In a mixer cartridge this piece turns the lever's tilt into the sliding of a ceramic disc. All sizes are from the axis of its 4 mm pivot pin. Above, the lever's 8.05 mm square socket reaches from 13 to 25 mm. Below, a holder with a slot 6.2 mm long and 8.6 mm wide must be moved 5.4 mm by a 20° lift, evenly about the middle, from 15.3 mm under the pin; the disc's upper face lies at 18.5 mm and must not be touched. The pin sits in a pivot holder with an 8.2 mm wide slot. Its top, 5 mm above the pin, is solid from 6.7 to 9.9 mm on either side and serves to stop the lift both ways. Someone leaning on the lever applies 5.7 N·m. The place is damp, and 60,000 are made a year.

Everything happens in one plane, so the stem can be a single flat profile, 8 mm thick. That suits pressing and sintering stainless powder; only the pin's hole is reamed, to 4.05 mm.

The foot is offset by 2.7 mm and so travels from +2.7 to -2.7 mm during the lift. It is a 6 mm round, which rolls in the holder's slot. A full round would reach 15.54 + 3 = 18.54 mm at mid-lift and touch the disc, so its underside is cut flat 2 mm from its centre. That leaves at least 0.5 mm.

Two wings, set 20° apart, land on the pivot holder's top, one at each end of the lift. They reach 9.1 mm out. Leaning puts 5,700 / 7.9 = 720 N on a wing. The 8 x 8 mm shank above bends with 5,700 / 85 = 67 MPa, moderate for sintered stainless steel.

The model, in CadQuery:

```python
"""Stem. Its wings land on the pivot holder at both ends of the lift."""

import math
import cadquery as cq

FOOT_Z = 18.7
PIVOT_Z = 34
STEM_W = 8
STEM_H = 25
WING_Z = 5
PIN_D = 4
LIFT = 20
THROW = (PIVOT_Z - FOOT_Z) * math.tan(math.radians(LIFT / 2))

foot, half = (THROW, FOOT_Z - PIVOT_Z), STEM_W / 2
stem = (
    cq.Workplane("XZ")
    .moveTo(0, STEM_H / 2)
    .rect(STEM_W, STEM_H)
    .extrude(half, both=True)
    .moveTo(0, 0)
    .circle(5)
    .extrude(half, both=True)
    .polyline([(-half, 0), (foot[0] - 2, foot[1]), (foot[0] + 2, foot[1]), (half, 0)])
    .close()
    .extrude(half, both=True)
    .moveTo(*foot)
    .circle(3)
    .extrude(half, both=True)
    # a flat that clears the moving disc
    .moveTo(foot[0], foot[1] - 3)
    .rect(6, 2)
    .extrude(half, both=True, combine="cut")
)

wing = [(3, WING_Z), (9.1, WING_Z), (9.1, WING_Z + 2), (3, WING_Z + 6.7)]
left_wing = (
    cq.Workplane("XZ")
    .polyline([(-x, z) for x, z in reversed(wing)])
    .close()
    .extrude(half, both=True)
)
right_wing = (
    cq.Workplane("XZ")
    .polyline(wing)
    .close()
    .extrude(half, both=True)
    .rotate((0, 0, 0), (0, -1, 0), LIFT)
)
pin_hole = cq.Workplane("XZ").circle(PIN_D / 2 + 0.025).extrude(half, both=True)

result = stem.union(left_wing).union(right_wing).cut(pin_hole)
```
